- Upper half of a clamp that holds a drone's landing gear under its hub.
- Datum: the axis of the gear's level tube, 30 mm across. The hub's flat underside is 23 mm above it.
- Two M5 cap screws go up into the hub, 67 mm apart, midway over the tube. Their line is turned 22.5° from the tube: clockwise in two places, anticlockwise in the other two. One piece should serve all four.
- A separate lower half closes the clamp with two M5 screws from below, 22 mm to each side of the tube at mid-length.
- The tube must come off without loosening the hub screws.
- Load: 574 N upward at a hard landing, from a foot 284 mm further out along the tube.
- Outdoors. 240 a year.

Turned 22.5° either way, the hub screws fall at 31 mm along the tube and 12.8 mm across it, on one diagonal or the other. I drill all four corners and use two, so a single piece fits every place.

These screws stand right over the tube. Counterbores of 9.5 mm sink their heads and leave a 5 mm seat, so the tube passes beneath them and comes away with the lower half alone.

The body is 76 mm long and 38 mm wide, which bears the tube over a good length where the foot levers it upward. Only at mid-length does it widen, to 56 mm over 24 mm, for the two clamp threads, each 13 mm deep. The groove's lower face stops 0.5 mm above the axis, so the clamp closes on the tube before its halves meet.

I mill it from 6061-T6: the groove side first, then the top.

CAD program (build123d, mm):

```python
"""Leg socket. Four holes, of which two are used, so that one piece fits left and right."""

import math
from build123d import *

ARMS = 8
ARM_ANGLES = [(k + 0.5) * 360 / ARMS for k in range(ARMS)]
ARM_Z = 672
PITCH = {3: 0.5, 4: 0.7, 5: 0.8, 6: 1, 8: 1.25, 12: 1.75}
CLEAR = {3: 3.4, 4: 4.5, 5: 5.5, 6: 6.6, 8: 9, 12: 13}
DRILL_POINT = 140
CLEVIS_BOTTOM = -32
CLEVIS_SCREWS = [(x, y) for x in (-35, -16, 17) for y in (-33.5, 33.5)]
CLAMP_SPLIT = 0.5
PLATE_T = 3
LOWER_Z = ARM_Z + CLEVIS_BOTTOM - PLATE_T
SEAT_HOLES = (2 * CLEVIS_SCREWS[-1][1] * math.sin(math.radians(ARM_ANGLES[0])), 2 * CLEVIS_SCREWS[-1][1] * math.cos(math.radians(ARM_ANGLES[0])))
HOOP_D = 30
HOOP_Z = 614
LEG_SOCKET = (38, 76)
LEG_WING, LEG_SCREW_X, LEG_CORNER, LEG_SEAT, LEG_BORE = (56, 24), 22, 5.5, 5, 9.5
LEG_TAP = (5, 13, 17)
DOWN = (Align.CENTER, Align.CENTER, Align.MAX)


def corners(length, width, x=0.0):
    return [(x + i * length / 2, j * width / 2) for i in (-1, 1) for j in (-1, 1)]


def bore(d, depth):
    Cylinder(d / 2, depth, align=DOWN, mode=Mode.SUBTRACT)


def tapped(size, thread, drilled):
    """A blind tapped hole, down from each location."""
    core = (size - PITCH[size]) / 2
    point = core / math.tan(math.radians(DRILL_POINT / 2))
    hole = Solid.revolve(Face(Wire.make_polygon([(0, 0, 0), (size / 2, 0, 0), (size / 2, 0, -thread), (core, 0, -thread), (core, 0, -drilled), (0, 0, -drilled - point)])), 360, Axis.Z)
    add(hole, mode=Mode.SUBTRACT)


def leg_socket_plan():
    """Along the tube is x."""
    with BuildSketch() as plan:
        Rectangle(LEG_SOCKET[1], LEG_SOCKET[0])
        Rectangle(LEG_WING[1], LEG_WING[0])
        fillet([v for v in plan.vertices() if abs(v.X) < LEG_WING[1] and abs(v.Y) < LEG_WING[0] / 2 - 1], LEG_CORNER)
    return plan.sketch


LEG_HOLES = corners(SEAT_HOLES[1], SEAT_HOLES[0])
LEG_SCREWS = [(0, -LEG_SCREW_X), (0, LEG_SCREW_X)]

top = LOWER_Z - HOOP_Z
with BuildPart() as socket:
    with BuildSketch(Plane.XY.offset(CLAMP_SPLIT)):
        add(leg_socket_plan())
    extrude(amount=top - CLAMP_SPLIT)
    Cylinder(HOOP_D / 2, 2 * LEG_SOCKET[1], rotation=(0, 90, 0), mode=Mode.SUBTRACT)
    with Locations(*[(x, y, top) for x, y in LEG_HOLES]):
        bore(CLEAR[5], top)
        with Locations((0, 0, -LEG_SEAT)):
            bore(LEG_BORE, top)
    with Locations(Pos(0, 0, CLAMP_SPLIT) * Rot(180, 0, 0)), Locations(*LEG_SCREWS):
        tapped(*LEG_TAP)

result = socket.part
```
